Lower housing of a hand-cranked yarn winder, clamped at a table's edge. Datum: z from the table's top; x = 0 where crank and spindle axes cross, positive toward the crank.

- Crank: 6 mm rod along x at z 33. Its gear, 23 mm in radius, fills x 8.2 to 25.85 and needs stops both ways. 30 N acts on the knob at x 99.
- Spindle: 5 mm, knurled 5.3 × 6, head 8; leans 8° toward −x. Its pinion rests 23 mm below the crossing.
- Clamp rod: 5.3 mm along x at z 14, turning down at x 57.5; pulls with 330 N.
- Yarn guide: 3 mm wire, upright at (−25, −10), leg at z 6. It folds 90° and must click into its working place; a spring lifts it.
- Cover: rim at z 27.5, 114 × 95 mm outside, 2 mm wall; 2.9 mm screws from below at (61, ±13) and (−4, ±20).
- Four 7 × 2 mm feet.
- 100,000 a year; one mould slide.

Everything that turns hangs on this piece, so it is an ABS moulding: stiff, and with low shrinkage to keep the bores in line. Walls are 2 mm.

The crank gets two closed bearings, 9 and 6 mm long. The knob's 30 N loads the outer one with 30 × 68.5 / 32.5 = 63 N, under 2 MPa. Both bearings and the clamp rod's bore run along x, so one slide forms them all. The inner bearing's face and two ribs before the gear take its thrust, with about 0.2 mm of play.

The spindle is pressed in from below until its head seats, so a pull on the winding head cannot draw it out. Two fins drop 4.5 mm below the table's top and butt on its edge, against twisting.

The spindle's 5.25 mm seat is drilled after moulding. It is a straight bore that leans 8° from the mould's draw, so moulded it would be undercut by 6 × tan 8° = 0.8 mm, and the slide along x cannot form it. An upright core pin, 4 mm thick, fits within the leaning bore's outline; it leaves a pilot hole and spares the post a thick core. The drill comes from below, guided by a jig that locates on the crank's bearings, so that the gears mesh. This adds one operation to each of the 100,000 pieces a year.

The guide turns in a bore 26.5 mm long. A 30° ramp on a curved rib wedges its sprung leg against the recess's wall. Over the ramp, the rib's flat holds the folded leg by friction.

The model, in CadQuery:

```python
"""Base."""

from math import cos, radians, tan
import cadquery as cq

WALL = 2
DRAFT = 0.6
PLAY = 0.2
SLIP = 0.1
KNURL_GRIP = 0.05
CRANK_Z = 33
LEAN = 8
RIM_Z = 27.5
BLEND_R = 1.5
NOSE_X, TAIL_X, CORNER_R = -42.5, 71.5, 20
COVER_W, NOSE_R, TAIL_R, FLANK_R, FLANK_X = 95, 160, 200, 280, 28  # width and bow of the sides
CROWN_Z = 43.3
TAB_W, TAB_T, PORT_D = 9, 4, 7  # the base's tab in the skirt, and the hole between them that the crank passes
FLOOR_Z, CREASE_Z, TUB_DRAFT, LIP_H = 2.5, 18.5, 7, 1.7
TUB_X0, TUB_X1, TUB_W, TUB_R = -32, 42.5, 56, 4
FIN_Y, FIN_T, FIN_DROP, FIN_TIP_X, FIN_ROOT_X = 21, 2.6, 4.5, 47.5, 54
FOOT_D, FOOT_H, RING_D, RING_H = 7, 2, 9.6, 1.3
FEET = [(x, y) for x in (-14, 35) for y in (-21, 21)]
WEB_X, WEB_T, WEB_W, WEB_Z, RIB_Y, RIB_Z, RIB_T = 26, 3, 22, 30, 9, 24.5, 1.4  # a hollow pedestal carries the crank and the clamp rod
BEARING_W, INNER_L, OUTER_X, OUTER_L = 9.4, 9, 60, 6  # the crank's two closed bearings
THRUST_Y, THRUST_W, THRUST_Z, THRUST_GAP = 10, 2.5, 36, 0.3  # two ribs before the crank gear take a push on the knob
SCREW_L = 9.5
SCREW_HEAD_D = 5.5
PILOT_D = 2.3
CLEAR_D = 3.3
WELL_D = 6.4
BOSS_D = 6
SCREWS = [(x, y * side, z) for x, y, z in ((61, 13, 26), (-4, 20, 45)) for side in (-1, 1)]  # the pair at x = -4 is the deep pair
SEAT_T, SPIGOT_H = 2.5, 1.5  # under the screws' heads; the deep pair's cups centre the cover's tower
BLOCK_W, BLOCK_H, NOTCH_X, NOTCH_Z, NOTCH_L = 9, 12, -26, 6.5, 4.5
GEAR_FRONT = 8.2
PINION_HEEL = 23
SEAT_D = 5.3
SEAT_L = 6
SPINDLE_HEAD_D = 8
CRANK_D = 6
ROD_D = 5.3
ROD_X = 57.5
ROD_Z = 14
ROD_BEND = 6.5
POCKET_X = 46.5
POCKET_D = 5
WIRE_D = 3
GUIDE_AT = (-25, -10, 6)
GUIDE_SKEW = 20  # the leg points this far to the back
GUIDE_BEND = 4.5
STOP_R = 13.5  # the folded leg stops on the head of the screw in the notch, this far from the pivot
PIVOT_BOSS_D = 8
PIVOT_TOP = 37
CEILING_Z = 10.5
RECESS_GAP = 0.7
CAM_R, CAM_LIFT, RAMP = 6.5, 1.2, 30  # the rib that holds the guide out
DRIVE = cq.Location((0, 0, CRANK_Z), (0, 1, 0), -LEAN)
SEAT_Z, TAB_X = -PINION_HEEL, TAIL_X - 0.4
PIVOT = cq.Location((GUIDE_AT[0], GUIDE_AT[1], 0), (0, 0, 1), -GUIDE_SKEW)  # the leg lies along -x, and folds to -y
STOP_AT = (PIVOT * cq.Location(((WIRE_D + SCREW_HEAD_D) / 2, -STOP_R, GUIDE_AT[2]))).toTuple()[0]


def placed(part, location):
    """The part, moved to a location."""
    return cq.Workplane(obj=part.val().moved(location))


def turned(*profile):
    """A solid of revolution about z, through (r, z)."""
    return cq.Workplane("XZ").polyline(profile).close().revolve(360, (0, 0), (0, 1))


def post(d, z0, z1, taper=0):
    """A round post from z0 to z1, d across at z0; it narrows by taper degrees."""
    return turned((0, z0), (d / 2, z0), (d / 2 - abs(z1 - z0) * tan(radians(taper)), z1), (0, z1))


def drafted(outline, top):
    """A block from the ground up to the outline at the top; it widens downward by the draft."""
    return outline.offset2D(top * tan(radians(DRAFT)), "intersection").extrude(top, taper=DRAFT)


def plan(inset):
    """The housing's outline: four bowed sides with round corners."""
    return (
        cq.Sketch()
        .push([(NOSE_X + NOSE_R, 0)])
        .circle(NOSE_R - inset)
        .push([cq.Location((TAIL_X - TAIL_R, 0, 0), (0, 0, 1), 180)])
        .circle(TAIL_R - inset, mode="i")
        .push([(FLANK_X, COVER_W / 2 - FLANK_R)])
        .circle(FLANK_R - inset, mode="i")
        .push([(FLANK_X, FLANK_R - COVER_W / 2)])
        .circle(FLANK_R - inset, mode="i")
        .reset()
        .vertices()
        .fillet(CORNER_R - inset)
        .reset()
    )


def tub(inset):
    """The base's tub, flare and lip; with an inset, the room in them."""
    lift, spread = LIP_H * inset / WALL, (CREASE_Z - FLOOR_Z) * tan(radians(TUB_DRAFT))
    sections = []
    for z, grow in ((FLOOR_Z + inset, -inset), (CREASE_Z + lift, spread - inset)):
        section = (
            cq.Sketch()
            .rect(TUB_X1 - TUB_X0 + 2 * grow, TUB_W + 2 * grow)
            .vertices()
            .fillet(TUB_R + grow)
            .reset()
        )
        sections.append(section.moved(cq.Location(((TUB_X0 + TUB_X1) / 2, 0, z))))
    for z, more in ((RIM_Z + lift, 0), (CROWN_Z + 7, 0) if inset else (RIM_Z + LIP_H, 0.1)):
        sections.append(plan(WALL + 0.3 + inset + more).moved(cq.Location((0, 0, z))))
    return (
        cq.Workplane("XY")
        .placeSketch(*sections)
        .loft(ruled=True)
        .faces("<Z")
        .edges()
        .fillet(BLEND_R - inset / 4)
    )


def guide_recess(grow):
    """The room under the base's nose in which the guide swings; its back wall is the stop."""
    edge = WIRE_D / 2 + grow
    room = drafted(
        cq.Workplane(cq.Plane(PIVOT))
        .moveTo(edge + RECESS_GAP - TUB_W / 3, edge - TUB_W / 2)
        .rect(TUB_W / 3, TUB_W / 2, centered=False),
        CEILING_Z + grow,
    )
    inside = drafted(  # the side wall stays, down to the notch
        cq.Workplane("XY")
        .moveTo(0, WALL - TUB_W / 2 - grow)
        .rect(TUB_W * 2, TUB_W, centered=(True, False)),
        CEILING_Z + grow,
    )
    return room.intersect(inside)


def guide_cam():
    """The curved rib that the spring pulls the guide against: its ramp wedges the leg against the stop, and its flat holds the folded leg by friction."""
    slope, flat = tan(radians(RAMP)), GUIDE_AT[2] + WIRE_D / 2 - CAM_LIFT
    seat = GUIDE_AT[2] + WIRE_D / 2 / cos(radians(RAMP))
    cam = (
        cq.Workplane("YZ", origin=(WIRE_D, 0, 0))
        .polyline([
            (WALL, seat + WALL * slope),
            (WALL, CEILING_Z + 1),
            (-2 * CAM_R, CEILING_Z + 1),
            (-2 * CAM_R, flat),
            ((flat - seat) / slope, flat),
        ])
        .close()
        .extrude(-2 * CAM_R)
        .intersect(post(2 * CAM_R, flat, CEILING_Z + 1, -DRAFT))
        .cut(post(2 * GUIDE_BEND, flat, CEILING_Z + 1, DRAFT))
    )
    return placed(cam, PIVOT)


def pedestal_room():
    """The hollow under the crank's inner bearing, open downward."""
    return drafted(
        cq.Workplane("XY")
        .moveTo(WEB_X + WEB_T, 0)
        .rect(INNER_L - WEB_T - WALL, WEB_W - 2 * WALL, centered=(False, True)),
        WEB_Z - WALL,
    )


def crank_bore():
    """Both bearings of the crank, in line, and the wider hole through the tab."""
    bore = (
        cq.Workplane("YZ", origin=(WEB_X - 1, 0, CRANK_Z))
        .circle((CRANK_D + PLAY) / 2)
        .extrude(TAIL_X - WEB_X + 1)
    )
    port_x = OUTER_X + OUTER_L + 0.5
    port = cq.Workplane("YZ", origin=(port_x, 0, CRANK_Z)).circle(PORT_D / 2).extrude(2 * TAIL_X - port_x)
    return bore.union(port)


top = CRANK_Z + BEARING_W / 2
foot = BEARING_W / 2 + top * tan(radians(2))
outline = (
    cq.Workplane("YZ")
    .polyline([(-foot, 0), (foot, 0), (BEARING_W / 2, top), (-BEARING_W / 2, top)])
    .close()
    .extrude(TAIL_X)
    .edges("|X and >Z")
    .fillet(BEARING_W / 2 - 1)
    .union(cq.Workplane("XY").box(TAIL_X, COVER_W, 2 * WEB_Z, centered=(False, True, True)))
)
bearings = (
    drafted(cq.Workplane("XY").moveTo(WEB_X, 0).rect(INNER_L, WEB_W, centered=(False, True)), top)
    .union(drafted(cq.Workplane("XY").moveTo(OUTER_X, 0).rect(OUTER_L, BEARING_W, centered=(False, True)), top))
    .intersect(outline)
)

fittings = bearings.union(guide_recess(WALL))
for x, y, z in SCREWS:
    fittings = fittings.union(
        post(WELL_D + 3.2, z + SEAT_T + SPIGOT_H * (z > CRANK_Z), 0, -DRAFT).translate((x, y, 0))
    )
fittings = fittings.union(post(PIVOT_BOSS_D, PIVOT_TOP, 0, -DRAFT).translate((GUIDE_AT[0], GUIDE_AT[1], 0)))
fittings = fittings.union(post(BOSS_D, SCREW_L + 0.5, 0, -DRAFT).translate(STOP_AT))
fittings = fittings.union(  # wall behind the notch
    cq.Workplane("XY")
    .box(TUB_W / 4, TUB_W / 4, NOTCH_Z + WALL, centered=False)
    .translate((
        NOTCH_X + NOTCH_L + WALL / 2 - TUB_W / 4,
        STOP_AT[1] + WELL_D / 2 + WALL - TUB_W / 4,
        0,
    ))
)
# seat of the spindle
fittings = fittings.union(placed(post(SPINDLE_HEAD_D + WALL, SEAT_Z, -CRANK_Z, -LEAN - 1), DRIVE))
# thrust ribs, rooted in the deep screws' posts
(x, y, _), face = SCREWS[-1], GEAR_FRONT - THRUST_GAP
fittings = fittings.union(
    drafted(
        cq.Workplane("XY")
        .polyline([
            (face, THRUST_Y),
            (face, THRUST_Y + THRUST_W),
            (x, y + THRUST_W / 2),
            (x, y - THRUST_W / 2),
        ])
        .close(),
        THRUST_Z,
    ).mirror("XZ", union=True)
)
for side in (-1, 1):
    fittings = fittings.union(
        drafted(
            cq.Workplane("XY")
            .moveTo(WEB_X + WEB_T, side * RIB_Y)
            .rect(TUB_X1 - WEB_X - WALL, RIB_T, centered=(False, True)),
            RIB_Z,
        )
    )
# these steady the guide's boss
fittings = fittings.union(
    drafted(cq.Workplane("XY").moveTo(GUIDE_AT[0], GUIDE_AT[1]).rect(RIB_T, 2 * COVER_W), RIB_Z)
).union(
    drafted(
        cq.Workplane("XY")
        .moveTo(GUIDE_AT[0] - TUB_W / 3, GUIDE_AT[1])
        .rect(TUB_W / 3, RIB_T, centered=(False, True)),
        RIB_Z,
    )
)
# carries the clamp's pull to the side walls
fittings = fittings.union(
    drafted(cq.Workplane("XY").moveTo(WEB_X + WEB_T / 2, 0).rect(RIB_T, COVER_W), CREASE_Z)
)
fittings = fittings.intersect(tub(WALL / 2))

base = tub(0).cut(tub(WALL)).union(fittings)
base = base.union(  # tab under the crank
    cq.Workplane("XY", origin=(0, 0, RIM_Z))
    .moveTo(TAB_X - TAB_T / 2, 0)
    .rect(TAB_T, TAB_W)
    .extrude(CRANK_Z - RIM_Z, taper=2)
)
base = base.cut(crank_bore()).cut(pedestal_room())

# block round the clamp rod, drawn from its wide top down
block_l, spread = ROD_X - ROD_BEND - TUB_X1 - PLAY, BLOCK_H * tan(radians(1))
outside = (
    cq.Workplane(
        cq.Plane(
            origin=(TUB_X1 + block_l / 2, 0, ROD_Z - BLOCK_W / 2 + BLOCK_H),
            xDir=(1, 0, 0),
            normal=(0, 0, -1),
        )
    )
    .rect(block_l + 2 * spread, BLOCK_W + 2 * spread)
    .extrude(BLOCK_H, taper=1)
)
for side in (-1, 1):  # fins that butt on the table's edge
    sections = []
    for z, x, t in ((-FIN_DROP, FIN_TIP_X, FIN_T), (CREASE_Z + 4, FIN_ROOT_X, FIN_T + 0.6)):
        length = x - TUB_X1 + (z - FLOOR_Z) * tan(radians(1))
        sections.append(
            cq.Sketch().rect(length, t).moved(cq.Location((x - length / 2, side * FIN_Y, z)))
        )
    outside = outside.union(cq.Workplane("XY").placeSketch(*sections).loft())
base = base.union(outside.cut(tub(WALL / 2)))

base = base.cut(post(POCKET_D, CREASE_Z, RIM_Z, -DRAFT).translate((POCKET_X, 0, 0)))
base = base.cut(
    cq.Workplane("YZ", origin=(WEB_X - 1, 0, ROD_Z)).circle((ROD_D + PLAY) / 2).extrude(ROD_X - WEB_X)
)
for x, y in FEET:
    base = base.union(post(RING_D, FLOOR_Z, FLOOR_Z - RING_H, 25).translate((x, y, 0)))
    base = base.cut(post(FOOT_D + 0.3, 0, FOOT_H).translate((x, y, 0)))
for x, y, z in SCREWS:
    base = (
        base.cut(post(WELL_D, z, 0, -DRAFT).translate((x, y, 0)))
        .cut(post(CLEAR_D, z, z + SEAT_T).translate((x, y, 0)))
        .cut(post(BOSS_D + SLIP, z + SEAT_T, z + SEAT_T + SPIGOT_H, -15).translate((x, y, 0)))
    )
# the spindle is pressed in from below, up to its head
base = base.cut(placed(post(SEAT_D - KNURL_GRIP, SEAT_Z, -CRANK_Z), DRIVE))  # drilled after moulding, as it leans from the draw
base = base.cut(placed(post(SPINDLE_HEAD_D + PLAY, SEAT_Z - SEAT_L, -CRANK_Z, -LEAN - 1), DRIVE))
base = base.cut(guide_recess(0))
base = base.union(guide_cam().intersect(guide_recess(WALL / 4)))
base = base.cut(  # notch in the corner
    cq.Workplane("XZ", origin=(0, STOP_AT[1], 0))
    .polyline([
        (TUB_X0 - 2, NOTCH_Z),
        (NOTCH_X, NOTCH_Z),
        (NOTCH_X + NOTCH_L, FLOOR_Z),
        (TUB_X0 - 2, FLOOR_Z),
    ])
    .close()
    .extrude(TUB_W / 4)
)
# boss of the stop screw
base = (
    base.cut(post(WELL_D, 0, -STOP_AT[2], -DRAFT).translate(STOP_AT))
    .union(post(BOSS_D, 0, CEILING_Z - STOP_AT[2] + WALL / 2, -DRAFT).translate(STOP_AT))
    .cut(post(PILOT_D, 0, SCREW_L + 0.5).translate(STOP_AT))
)
# bearing of the guide
base = (
    base.cut(post(WIRE_D + 1.2, CEILING_Z, 0, -DRAFT).translate((GUIDE_AT[0], GUIDE_AT[1], 0)))
    .cut(post(WIRE_D + PLAY, 0, PIVOT_TOP).translate((GUIDE_AT[0], GUIDE_AT[1], 0)))
)

result = base
```
